Carry the worm of a small worm drive. Datum: the wheel's axis on the mounting face; x along the worm, y towards it, z off the face, in mm.

- Worm: axis at y 31.6, z 20; 15 across its 22 mm thread. Two bearings 8 × 16 × 5, at x −20 to −15 and 17 to 22.
- Wheel: 52.2 across, z 15 to 25.
- Bearing boss on the face: radius 21, 8 high.
- Motor plate: flat against x 22, M3 screws at (y, z) = (26, 10) and (40, 10).
- Face: M4 threads at (±31, 14); 3 mm dowels at (±40, 12), whose spacing may vary slightly.

The drive slips at 12 N m on the wheel, which is 480 N along the worm. Everything enters through a bore of radius 63. Dry, greased. Yearly need: 200.

Both bearing seats must be in line, so they are bored in one pass from the motor's side. The pass stops 2 mm before the far end, which leaves a shoulder for the first bearing; the motor plate holds the second. I mill the block from 6061 bar.

At y 22, where the body begins, the wheel is 28 mm wide. The gap between the bearing walls is 30 mm and clears it by 1 mm a side. The body also stays 1 mm off the boss.

The 5 mm foot reaches x ±45 to take screws and dowels. Its outer corners would come within 0.1 mm of the entry bore, so they are cut off by 12 mm.

One dowel fits a reamed hole and takes the thrust: 480 N on 7 mm² is 68 MPa. The other stands in a slot along the worm. It still fixes the distance to the wheel, but lets the spacing vary.

The part in CadQuery (millimetres):

```python
"""Worm block."""

import cadquery as cq

CLEAR = {3: 3.4, 4: 4.5, 5: 5.5, 6: 6.6, 8: 9, 10: 11}
SEAT_FIT = 0.01  # interference of a bearing in its seat, and play of the dowel in the reamed hole
SLIP = 0.05  # play of the other dowel across its slot
HUB_FIT = 0.03
DOWEL_D = 3
WORM_Y = 31.6
WORM_Z = 20
BLOCK_X, BLOCK_GAP, BLOCK_Y, BLOCK_H, BLOCK_FLOOR = 22, 15, (22, 44), 31, 8
BLOCK_FOOT_X, BLOCK_FOOT_Y, BLOCK_FOOT_T, BLOCK_SCREWS = 45, 7, 5, [(-31, 14), (31, 14)]
BLOCK_FOOT_CORNER = 12
BLOCK_PINS = [(-40, 12), (40, 12)]
BLOCK_SLOT = (DOWEL_D + 1, DOWEL_D + SLIP)  # the first dowel stands in this slot along the worm; the second, in a reamed hole, takes the worm's thrust
MOTOR_PLATE_SCREWS = [(26, 10), (40, 10)]

BEARINGS = {"6005": (25, 47, 12, 32), "6004": (20, 42, 12, 27), "6805": (25, 37, 7, 28.8), "6804": (20, 32, 7, 23.8),
            "6000": (10, 26, 8, 15.1), "688": (8, 16, 5, 10.6), "6808": (40, 52, 7, 43.8)}  # bore, outside, width, inner ring
SEATS = {name: (d - (HUB_FIT if name in ("6005", "6004") else SEAT_FIT), width) for name, (_, d, width, _) in BEARINGS.items()}
WORM_HEEL = -BLOCK_GAP - BEARINGS["688"][2]
WORM_PASSAGE = 13
PLATE_FACE = cq.Workplane("YZ", origin=(BLOCK_X, 0, 0))
FOOT_TOP = cq.Workplane("XY", origin=(0, 0, BLOCK_FOOT_T))
BLOCK_RELIEF = 23  # clears the bearing boss


def block_foot():
    x, back, corner = BLOCK_FOOT_X, BLOCK_Y[1], BLOCK_FOOT_CORNER
    outline = [
        (-x, BLOCK_FOOT_Y),
        (x, BLOCK_FOOT_Y),
        (x, back - corner),
        (x - corner, back),
        (corner - x, back),
        (-x, back - corner),
    ]
    relief = cq.Workplane("XY").circle(BLOCK_RELIEF - 1).extrude(BLOCK_FOOT_T)
    return (
        cq.Workplane("XY")
        .polyline(outline)
        .close()
        .extrude(BLOCK_FOOT_T)
        .cut(relief)
        .edges("|Z")
        .fillet(2)
    )


def make_worm_block():
    width, middle = BLOCK_Y[1] - BLOCK_Y[0], sum(BLOCK_Y) / 2
    body = (
        cq.Workplane("XY", origin=(0, middle, BLOCK_FOOT_T))
        .rect(2 * BLOCK_X, width)
        .extrude(BLOCK_H - BLOCK_FOOT_T)
    )
    gap = (
        cq.Workplane("XY", origin=(0, middle, BLOCK_FLOOR))
        .rect(2 * BLOCK_GAP, width)
        .extrude(BLOCK_H)
    )
    return (
        block_foot()
        .union(body)
        .cut(gap)
        .copyWorkplane(PLATE_FACE)
        .pushPoints([(WORM_Y, WORM_Z)])
        .hole(SEATS["688"][0], BLOCK_X - WORM_HEEL)
        .copyWorkplane(PLATE_FACE)
        .pushPoints([(WORM_Y, WORM_Z)])
        .hole(WORM_PASSAGE, 2 * BLOCK_X)
        .copyWorkplane(PLATE_FACE)
        .pushPoints(MOTOR_PLATE_SCREWS)
        .hole(3, BLOCK_X - BLOCK_GAP)
        .copyWorkplane(FOOT_TOP)
        .pushPoints(BLOCK_SCREWS)
        .hole(CLEAR[4], BLOCK_FOOT_T)
        .copyWorkplane(FOOT_TOP)
        .pushPoints(BLOCK_PINS[:1])
        .slot2D(*BLOCK_SLOT)
        .cutBlind(-BLOCK_FOOT_T)
        .copyWorkplane(FOOT_TOP)
        .pushPoints(BLOCK_PINS[1:])
        .hole(DOWEL_D + SEAT_FIT, BLOCK_FOOT_T)
    )


result = make_worm_block()
```
